The positive lead of a 48 V battery pack ends in a cable lug, but the breaker accepts only a flat conductor in a cage clamp. Design the 150 A link between them.

Give x outward from the mouth of the breaker's left clamp, z up from the clamp's middle, and depth from the panel's back. The clamp is 17 mm high and 14 mm deep. Its 8 mm screw, 8 mm inside the mouth, presses the conductor back onto a seat at depth 43, whose edge at the mouth has a 2 mm chamfer.

The M8 lug hangs downward on the link's outer side, its bolt at z = 25.5 and depth 20. Lug, washer and bolt head add 9.9 mm outside, and the lug's sleeved barrel below them 10.8 mm; inside sits a 21 mm washer. The breaker's top is at z = 13.5.

Nothing may pass x = 14, the frame's outer face. An earthed rod of 5 mm ends at x = 3.5, z = 41.1, depth 55; live metal stays 3 mm away from it.

Yearly need: 200, for use in dry rooms.

A lug must be bolted beside a clamp with only 14 mm between the clamp's mouth and the frame's outer face. The link is 4 mm copper, laser cut, folded once and tinned.

The tongue is 16 mm high and goes 13 mm into the clamp, 1 mm past the screw. From there the sheet folds into an upright riser, and an arm leads forward over the breaker to the lug. With a square fold the bolt head would end at about x = 16 mm, beyond the limit. I fold it by 78° instead. The flag then stands 12° askew, its front leaning inward, and the bolt head ends about 2.5 mm inside the frame's face. The lug's barrel comes closest, to 2 mm.

The arm is 22 mm high around a 9 mm hole. At the given height the inner washer clears the breaker by 1.5 mm. Riser and tongue have 16 x 4 mm, or 2.3 A/mm² at 150 A.

The upper rear corner is cut off at 45°. Left square, it would pass about 2 mm below the earthed rod.

CAD program (build123d, mm):

```python
"""Breaker flag. Leads from the breaker's left clamp to the lug; origin on its bolt, on the outer face.
x points inward and y to the rear, both turned 12° from the brief's x and depth."""

from math import cos, radians, sin, tan
from build123d import *

CLEAR = {3: 3.4, 4: 4.5, 5: 5.5, 6: 6.6, 8: 9, 10: 11}
BACKER_T = 6
BRACE_T = 2
DISC, DISC_RISE, DISC_SEAT = (14.2, 28, 0.8), 0.45, (14, 20, 1)
DISC_H = DISC[2] + DISC_RISE
PILLAR_L = 27.5
PILLAR_DEPTH = BRACE_T + BACKER_T + DISC_SEAT[2] + 2 * DISC_H
BAR_DEPTH = PILLAR_DEPTH + PILLAR_L
BAR_T, BAR_W, BAR_R, BAR_BEND_R = 4, 22, 4, 4
TONGUE_W, TONGUE_L = 16, 13
BREAKER = (-50, 386.5)
BREAKER_L = 80
FLAG_X, FLAG_DEPTH, FLAG_Z, FLAG_SKEW = -90.5, 20, 412, 12  # its bolt, on the outer face; sizes along the flag are from there
FLAG_DROP = FLAG_Z - BREAKER[1]
FLAG_CORNER = (BAR_DEPTH - FLAG_DEPTH + BAR_T / 2 * (1 - sin(radians(FLAG_SKEW)))) / cos(radians(FLAG_SKEW))  # where the middles of flag and tongue meet
FLAG_KNEE = FLAG_CORNER + (BAR_BEND_R + BAR_T / 2) * tan(radians(45 - FLAG_SKEW / 2))
FLAG_REACH = BREAKER[0] - BREAKER_L / 2 + TONGUE_L - FLAG_X + FLAG_CORNER * sin(radians(FLAG_SKEW)) - BAR_T / 2


def bent_section(points, thickness, radius):
    """Section of a bent sheet whose middle line has these corners."""
    with BuildSketch() as section:
        with BuildLine():
            FilletPolyline(*points, radius=radius + thickness / 2)
        trace(line_width=thickness)
    return section.sketch


def flag_outline():
    """Arm and riser of the breaker's flag, as far as its bend; origin on the bolt, x toward the rear."""
    half, low = BAR_W / 2, -FLAG_DROP - TONGUE_W / 2
    riser = FLAG_KNEE + BAR_T / 2
    rear = riser + TONGUE_W
    with BuildSketch() as outline:
        Polygon((-half, half), (-half, -half), (riser, -half), (riser, low + TONGUE_W), (FLAG_KNEE, low + TONGUE_W), (FLAG_KNEE, low), (rear, low),
                (rear, half - TONGUE_W), (riser, half), align=None)
        fillet(outline.vertices().filter_by(lambda corner: corner.Y > -BAR_W / 2 - 1 or corner.X > riser + 1), BAR_R)
        Circle(CLEAR[8] / 2, mode=Mode.SUBTRACT)
    return outline.sketch


middle, skew = BAR_T / 2, radians(FLAG_SKEW)
outline = flag_outline()
tongue = bent_section([(middle, FLAG_KNEE + middle), (middle, FLAG_CORNER), (middle + FLAG_REACH * cos(skew), FLAG_CORNER - FLAG_REACH * sin(skew))], BAR_T, BAR_BEND_R)
with BuildPart() as flag:
    extrude(Plane.YZ * outline, amount=BAR_T)
    extrude(Pos(0, 0, -FLAG_DROP) * tongue, amount=TONGUE_W / 2, both=True)

result = flag.part
```
